People lead a robot arm by a plastic grip beside its tool, and this carrier inside the grip takes their pull, up to 100 N at the shell's rear screws, back to the tool head. Distances run back along the arm from the front end of the head's flat seat: M3 threads at 6 and 26 mm, 10 mm to each side; a 7 mm lead hole at 15 mm; the end of the seat at 34 mm, after which the turning wrist passes 2 mm below; M2 screws of a switch board at 59 mm, 8 mm to each side; and those of the shell at 84.5 mm, 18.5 mm to each side. The key face starts at 95 mm at seat level and rises forward at 53°, with a board 5.5 mm beneath it on two M2 screws 18 mm up, 12.5 mm to each side, and its lead at 19 mm; the shell is 34 mm wide inside at the front and 48 mm at its screws, and 400 are built a year.

The plate holds the shell's screws 50.5 mm past its seat with only 2 mm of air below, so stiffness decides. In steel, 32 × 2.5 mm, 100 N toward the wrist bends it by 0.5 mm at 152 MPa. Pulled outward it bends from the rear screws, 58.5 mm away, by 0.8 mm at about 220 MPa, still below yield. Aluminium of that thickness would sink about 1.5 mm toward the wrist and nearly touch it.

It is laser cut from S355, bent once, drilled, tapped and zinc plated. That suits 400 a year, and one piece carries both boards and the shell. The key board sits on a 30 mm wide tab, folded back over the plate to 53° and lying 5.5 mm under the key face. The inside radius equals the thickness, so the sheet must be the MC grade, which takes so tight a bend.

The shell's screws lie wider than the tab. Two wings, each 6 mm wide, reach back for them, parted from the tab by slots of 1.2 mm so that they stay flat when it is folded. The M2 threads are cut straight into the 2.5 mm sheet. A 9 mm hole in the tab passes the key board's lead.

The model, in CadQuery:

```python
"""Grip plate. Of the MC grade, which takes so tight a bend.

z = 0 is the head's flat seat. y runs forward from the wrist axis, and the front end of that seat lies at y = 242.5.
"""

import math
import cadquery as cq

HAND = 275.5  # wrist axis to the face of the tool flange
CLEAR = {2: 2.4, 2.5: 2.9, 3: 3.4, 4: 4.5, 5: 5.5, 10: 11}

GRIP_FRONT = HAND - 33
GRIP_END = HAND - 128
GRIP_SLOPE = 53
GRIP_PLATE = dict(thick=2.5, width=32, radius=2.5, tab=30, tab_width=30, tab_depth=5.5, window=9, window_at=19)
GRIP_SCREWS, GRIP_LEAD = (10, (HAND - 39, HAND - 59)), (HAND - 48, 7)
GRIP_LUG, GRIP_WING = dict(x=18.5, y=GRIP_END + 10.5), dict(slot=1.2, wide=6, end=GRIP_END + 8, root=GRIP_END + 19, front=GRIP_END + 25)
KEY_BOARD_SCREWS = (12.5, 18)
ENABLE_SCREWS = (8, HAND - 92)

GRIP_SCREW_PLACES = [(s * GRIP_SCREWS[0], y) for s in (-1, 1) for y in GRIP_SCREWS[1]]
GRIP_LUG_PLACES = [(s * GRIP_LUG["x"], GRIP_LUG["y"]) for s in (-1, 1)]
ENABLE_PLACES = [(s * ENABLE_SCREWS[0], ENABLE_SCREWS[1]) for s in (-1, 1)]
KEY_SCREW_PLACES = [(s * KEY_BOARD_SCREWS[0], KEY_BOARD_SCREWS[1]) for s in (-1, 1)]


def grip_plate_plan(tab_end):
    """The flat part of the plate, with a wing on each side of the tab."""
    g, w = GRIP_PLATE, GRIP_WING
    tab, side = g["tab_width"] / 2, g["width"] / 2
    inner, outer = tab + w["slot"], tab + w["slot"] + w["wide"]
    half = [(tab, tab_end), (tab, w["root"]), (inner, w["root"]), (inner, w["end"]), (outer, w["end"]), (outer, w["root"] + 2), (side, w["front"] + 2), (side, GRIP_FRONT - 0.5)]
    return cq.Workplane("XY").polyline(half + [(-x, y) for x, y in half[::-1]]).close()


def grip_plate_heel():
    """Where the underside of the plate and the outside of its tab would meet."""
    return GRIP_END + GRIP_PLATE["tab_depth"] / math.sin(math.radians(GRIP_SLOPE))


g, slope = GRIP_PLATE, math.radians(GRIP_SLOPE)
t, heel, front = g["thick"], cq.Vector(grip_plate_heel(), 0), GRIP_WING["root"]
up, out = cq.Vector(math.cos(slope), math.sin(slope)), cq.Vector(-math.sin(slope), math.cos(slope))
tip, corner = heel + up * (g["tab"] - g["tab_depth"] / math.tan(slope)), heel + cq.Vector(t / math.tan(slope / 2), t)

top = cq.Workplane("XY", origin=(0, 0, t))
key_face = cq.Plane(origin=(0, GRIP_END, 0), xDir=(1, 0, 0), normal=(0, out.x, out.y))  # y up the slope
tab_face = cq.Workplane(key_face).workplane(offset=-g["tab_depth"])

carrier = (
    cq.Workplane("YZ")
    .polyline([(p.x, p.y) for p in (heel, cq.Vector(front, 0), cq.Vector(front, t), corner, tip - out * t, tip)])
    .close()
    .extrude(g["tab_width"] / 2, both=True)
    .edges(cq.selectors.NearestToPointSelector((0, corner.x, corner.y)))
    .fillet(g["radius"])
    .edges(cq.selectors.NearestToPointSelector((0, heel.x, heel.y)))
    .fillet(g["radius"] + t)
    .union(grip_plate_plan(front - 1).extrude(t))
)

# Grip plate screws, grip lead
carrier = carrier.copyWorkplane(top).pushPoints(GRIP_SCREW_PLACES).hole(CLEAR[3], t)
carrier = carrier.copyWorkplane(top).pushPoints([(0, GRIP_LEAD[0])]).hole(GRIP_LEAD[1], t)
# Shell screws, enable board screws
carrier = carrier.copyWorkplane(top).pushPoints(GRIP_LUG_PLACES + ENABLE_PLACES).hole(2, t)
# Key board screws, key lead
carrier = carrier.copyWorkplane(tab_face).pushPoints(KEY_SCREW_PLACES).hole(2, t)
carrier = carrier.copyWorkplane(tab_face).pushPoints([(0, g["window_at"])]).hole(g["window"], t)

result = carrier
```
